- Job: close the rear of a dovetail groove on the forearm shell of a prosthetic hand, behind the block that anchors the finger cords, and complete the shell's top rear corner.
- Datum: the block's rear end, at the saddle's top surface.
- Groove: 13.6 wide at the neck, 18.6 at the foot, 3.3 deep; open for 5 mm behind the datum.
- Under the block a passage 6.6 wide runs 22.4 mm forward, from 0.4 below the saddle top to the groove's floor.
- The floor has a notch 17.8 to 22.2 mm ahead, 7.2 wide, its bottom 4.8 below the saddle top. A rod can reach it from below, through a 3.5 mm hole that the shell's glued foam liner covers.
- Shell: arch 65.2 wide outside, corner radius 25, wall 4.5; saddle 34 wide, 4 above the arch. The joint face starts 5 behind the datum, 4 below the saddle top, and falls rearward at 24°. The shell ends 23 behind.
- The cords pull the block away from this piece, so it sees only knocks. It must come off for service.
- 50 a year.

Since the cords pull the block away, this piece needs a latch and not a strong fastening. It is printed in PLA on its flat top, wings up, with support under the leaf and under the wings, whose outer faces leave the saddle at only 22° to the bed.

The body continues the shell's arch and saddle down to the sloping joint. A tongue 5 mm long fills the open groove with 0.2 mm at its sides and floor, and 0.13 mm square to its sloping flanks. From it a leaf 22 mm long, 6 wide and 1.2 thick runs forward under the block. Its first 3 mm are thickened to 2.4 mm to fill the passage, which keeps the cap from rocking.

The tooth is 1.5 mm high, with a 25° lead-in and a square back, and catches by 1.2 mm behind the notch's edge. Going in, the leaf bends by 1.2 mm over about 14.5 mm: 3 × 1.2 × 1.2 / (2 × 14.5²) = 1 % strain, which PLA stands for occasional use. The square back won't slip out by itself; once the liner is peeled back from the hole, a rod from below lifts it.

The inner rear edge lies over the wearer's forearm, 11 mm behind the end of the foam liner, where a square edge would dig into bare skin. It is therefore rounded by 0.8 mm. The same edge runs on down the shell's side walls, and the shell's designer is asked to round it there by 0.8 mm too.

The part in CadQuery (millimetres):

```python
"""Dovetail cap of the forearm shell (the gauntlet).

The origin is on the wrist axis, with X forward and Z up; the brief's datum lies at (-65, 0, 32).
"""

from math import radians, tan
import cadquery as cq

PLAY = 0.4  # on every running diameter
SNUG = 0.2  # on a push fit
SOFT = 0.8  # broken outer edges
PALM_HALF = 38
INSIDE_HALF = 33
CUFF_HALF = INSIDE_HALF - PLAY
CUFF_TOP, CUFF_ROUND, CUFF_WALL = 28, 25, 4.5
CUFF_SEAM, CUFF_CAP, CUFF_REAR = -70, -88, -93
SEAM_SLOPE = 24
SADDLE_TOP, SADDLE_WIDE = 32, 34
DOVE_NECK, DOVE_FOOT, DOVE_DEEP = 13, 18, 3  # flanks steep enough to print
SLIDE = 0.3
LEAF_LONG, LEAF_WIDE, LEAF = 22, 6, 1.2  # the cap's snap leaf, under the block; it is strained 1 % going in
LEAF_ROOT = 3  # so much of it fills the block's channel and keeps the cap from rocking
TOOTH, TOOTH_LONG, TOOTH_IN = 1.5, 4, 25  # on the leaf: height, length and lead-in; its square back catches by 1.2
BLOCK_FRONT = -41
BLOCK_LONG = 24
LEAF_AT = (BLOCK_FRONT - BLOCK_LONG, 0, SADDLE_TOP - DOVE_DEEP)


def both_sides(half):
    """Corners (y, z, ...) of one side, after their mirror images."""
    return [(-y, *rest) for y, *rest in reversed(half)] + half


def arch(inset):
    """The gauntlet's arch over the cap's length, so far inside its outer face."""
    return (
        cq.Workplane("XY", origin=(CUFF_CAP, 0, 0))
        .box(CUFF_SEAM - CUFF_CAP, 2 * (CUFF_HALF - inset), CUFF_TOP - inset, centered=(False, True, False))
        .edges("|X and >Z")
        .fillet(CUFF_ROUND - inset)
    )


def dovetail(grow):
    """Corners (y, z) of the dovetail, which hangs from z = 0."""
    return both_sides([
        (DOVE_FOOT / 2 + grow, -DOVE_DEEP - grow),
        (DOVE_FOOT / 2 + grow, 0.4 - DOVE_DEEP),
        (DOVE_NECK / 2 + grow, -0.4),
        (DOVE_NECK / 2 + grow, 0),
    ])


def tooth():
    """Corners (x, z) of the tooth under the cap's leaf, from the leaf's root."""
    heel = LEAF_LONG - TOOTH_LONG
    return (heel, 0), (heel, -TOOTH), (LEAF_LONG - TOOTH / tan(radians(TOOTH_IN)), -TOOTH), (LEAF_LONG, 0)


saddle = (
    cq.Workplane("XY", origin=(CUFF_CAP, 0, SADDLE_TOP - 8))
    .box(CUFF_SEAM - CUFF_CAP, SADDLE_WIDE, 8, centered=(False, True, False))
    .edges("|X and >Z")
    .fillet(3)
)

# in the side view, the corner of the cuff that belongs to the dovetail cap
low = CUFF_TOP - (CUFF_SEAM - CUFF_REAR) * tan(radians(SEAM_SLOPE))
cap_corner = (
    cq.Workplane("XZ")
    .polyline([(CUFF_REAR, low), (CUFF_SEAM, CUFF_TOP), (CUFF_SEAM, SADDLE_TOP + 2), (CUFF_REAR, SADDLE_TOP + 2)])
    .close()
    .extrude(PALM_HALF, both=True)
)

cap = arch(0).union(saddle).cut(arch(CUFF_WALL)).intersect(cap_corner)

# the inner rear edge, behind the liner, is rounded for the skin
cap = cap.edges(
    cq.selectors.BoxSelector(
        (CUFF_CAP - 0.1, -SADDLE_WIDE / 2, 0),
        (CUFF_CAP + 0.1, SADDLE_WIDE / 2, CUFF_TOP - CUFF_WALL / 2),
    )
).fillet(SOFT)

# the tongue is a push fit and reaches the block, and its leaf snaps into the dovetail's floor
tongue = (
    cq.Workplane("YZ", origin=(CUFF_SEAM, 0, SADDLE_TOP))
    .polyline(dovetail(SLIDE - SNUG))
    .close()
    .extrude(BLOCK_FRONT - BLOCK_LONG - CUFF_SEAM)
)
root = DOVE_DEEP - PLAY - SNUG
leaf = (
    cq.Workplane("XZ", origin=LEAF_AT)
    .polyline([
        (0, 0),
        *tooth(),
        (LEAF_LONG, LEAF / 2),
        (LEAF_LONG - TOOTH_LONG, LEAF),
        (LEAF_ROOT + 1, LEAF),
        (LEAF_ROOT, root),
        (0, root),
    ])
    .close()
    .extrude(LEAF_WIDE / 2, both=True)
)

result = cap.union(tongue).union(leaf)
```
